In a floor scrubber the dirty-water tank rests above a fixed vacuum motor and is lifted away for service. The joint between them must seal by itself whenever the tank is put back.

- Datum: the axis of the motor's inlet.
- Below: the motor's flat top, inlet bore 44 mm, flat out to 66 mm from the axis.
- Above: the tank's flat underside with an air pipe of 50 mm outside diameter, welded in flush. The flat ends 42 mm from the axis.
- Gap between the two faces: 3.5 mm, set by other supports.
- Suction: 0.05 bar below the atmosphere, damp air.
- The tank tilts and slides rearward as it leaves; the seal must stay on the motor.
- 100 a year.

Other supports fix the gap, so the seal only has to fill it and should not lift the tank. A ring of soft closed-cell foam does that, cut from 5 mm sheet; open-cell foam would let air through and soak up water. In the 3.5 mm gap it is squeezed by 30 %, which leaves some reserve for a tank that sits a little high.

The bore is 52 mm, so the ring lies just outside the pipe, on the plain underside of the tank. The outer diameter is 72. That gives a sealing face 10 mm wide and keeps the edge 6 mm inside the end of the tank's flat.

At 0.05 bar the pull on the ring is slight. Glue on the lower face holds it to the motor when the tank slides away, and the upper face stays dry so that the tank comes free.

CAD program (FreeCAD, mm):

```python
"""Vacuum gasket."""

import FreeCAD as App
import Part
from FreeCAD import Vector

PIPE_D = 50
PAD_T = 5


def tube(outer, bore, length):
    body = Part.makeCylinder(outer / 2, length)
    return body.cut(Part.makeCylinder(bore / 2, length))


def make_vacuum_gasket():
    return tube(PIPE_D + 22, PIPE_D + 2, PAD_T)


result = make_vacuum_gasket()
Part.show(result)
```
